The output shaft of a small gear motor takes torque from the last planet carrier to the customer's hub. Measure z outward from the back face of the rear bearing.

Requirements:
- Two 608 bearings, bore 8, at z = 0 to 7 and z = 8 to 15. No fitting force may pass through their balls.
- The shaft is held both ways, with end play set by a shim 8 × 14 × 0.5 on the front bearing and a DIN 6799 clip of size 7, 0.9 thick.
- Carrier: steel of 30 HRC, 5.2 thick, with a 9 mm bore, from z = −0.6 to −5.8. A turning sun gear may touch the shaft's rear end at z = −5.8.
- Hub: 8 mm bore with a flat, 7 across, from z = 20 to 40.
- 15 N m at stall; 200 N across at z = 23; 100 N inward on the end.
- The outer end stays bare, indoors. 50,000 a year.

Torque governs the section. In the 7 mm clip groove, 15 N m gives 16 × 15,000 / (π × 343) = 223 MPa of shear, which hardened stainless 420 carries. It also leaves the bare end without a coating. The shaft is turned, hardened through, and its journal ground.

The journal is 7.985 mm, so it slides through both inner rings by hand. A 12 mm collar, 0.6 thick, stops against the rear ring. The groove at z = 15.55 takes the clip ahead of the shim.

Behind the collar is a 9.02 mm seat, rolled with a straight knurl to 9.3 over its tips. Being harder than the carrier, it cuts its own way in. About 35 teeth, 0.15 deep and 4.6 long, carry the stall at roughly 140 MPa on their flanks.

A 7.6 mm relief beside the collar gives the grinding wheel its run-out, with R0.5 in the corner. The flat is 20 mm long, to suit the hub.

The model, in CadQuery:

```python
"""Output shaft. The collar's front face is z = 0 and the flat faces +x. The seat behind the collar is knurled."""

import cadquery as cq

EDGE = 0.3  # edge break and lead-in
OUTPUT_CARRIER_T = 5.2
FLANGE_L, RING_L, ADAPTER_L = 10.5, 36.5, 5.5
BOSS_H = 2
FLANGE_SPIGOT = 2.5
SHAFT_D = 8  # 608-2RS
SHAFT_OUT, FLAT_L, FLAT_ACROSS, SHAFT_CHAMFER = 27, 20, 7, 0.5
JOURNAL_D = SHAFT_D - 0.015  # it slides through both inner rings, so that no pressing force passes the balls and the shim sets the end play
COLLAR_D, COLLAR_L, KNURL_D = 12, 0.6, 9
KNURL_BLANK = KNURL_D + 0.02
RELIEF_D, RELIEF_L, RELIEF_R, RELIEF_RAMP = 7.6, 2, 0.5, 0.8  # where the grinding wheel runs out
SHIM_T = 0.5
CLIP_GROOVE_D = 7
CLIP_T = 0.9
CLIP_PLAY = 0.05
Z_RING = ADAPTER_L
Z_FLANGE = Z_RING + RING_L
Z_FACE = Z_FLANGE + FLANGE_L
Z_COLLAR = Z_FLANGE - FLANGE_SPIGOT
Z_SHIM = Z_FACE + BOSS_H
Z_CLIP = Z_SHIM + SHIM_T + CLIP_PLAY
SHAFT_L = Z_FACE + SHAFT_OUT - Z_COLLAR  # from the collar
GROOVE_AT = Z_CLIP - Z_COLLAR

tail = -COLLAR_L - OUTPUT_CARRIER_T
groove_end = GROOVE_AT + CLIP_T + CLIP_PLAY

shaft = (
    cq.Workplane("XZ")
    .moveTo(0, tail)
    # knurled seat
    .lineTo(KNURL_BLANK / 2 - EDGE, tail)
    .lineTo(KNURL_BLANK / 2, tail + EDGE)
    .lineTo(KNURL_BLANK / 2, -COLLAR_L)
    # collar
    .lineTo(COLLAR_D / 2, -COLLAR_L)
    .lineTo(COLLAR_D / 2, 0)
    # relief
    .lineTo(RELIEF_D / 2 + RELIEF_R, 0)
    .tangentArcPoint((-RELIEF_R, RELIEF_R))
    .lineTo(RELIEF_D / 2, RELIEF_L - RELIEF_RAMP)
    .lineTo(JOURNAL_D / 2, RELIEF_L)
    # journal and clip groove
    .lineTo(JOURNAL_D / 2, GROOVE_AT)
    .lineTo(CLIP_GROOVE_D / 2, GROOVE_AT)
    .lineTo(CLIP_GROOVE_D / 2, groove_end)
    .lineTo(JOURNAL_D / 2, groove_end)
    .lineTo(JOURNAL_D / 2, SHAFT_L - SHAFT_CHAMFER)
    .lineTo(JOURNAL_D / 2 - SHAFT_CHAMFER, SHAFT_L)
    .lineTo(0, SHAFT_L)
    .close()
    .revolve(360, (0, 0), (0, 1))
)

flat = (
    cq.Workplane("XY")
    .box(SHAFT_D, SHAFT_D, FLAT_L, centered=(False, True, False))
    .translate((FLAT_ACROSS - SHAFT_D / 2, 0, SHAFT_L - FLAT_L))
)

result = shaft.cut(flat)
```
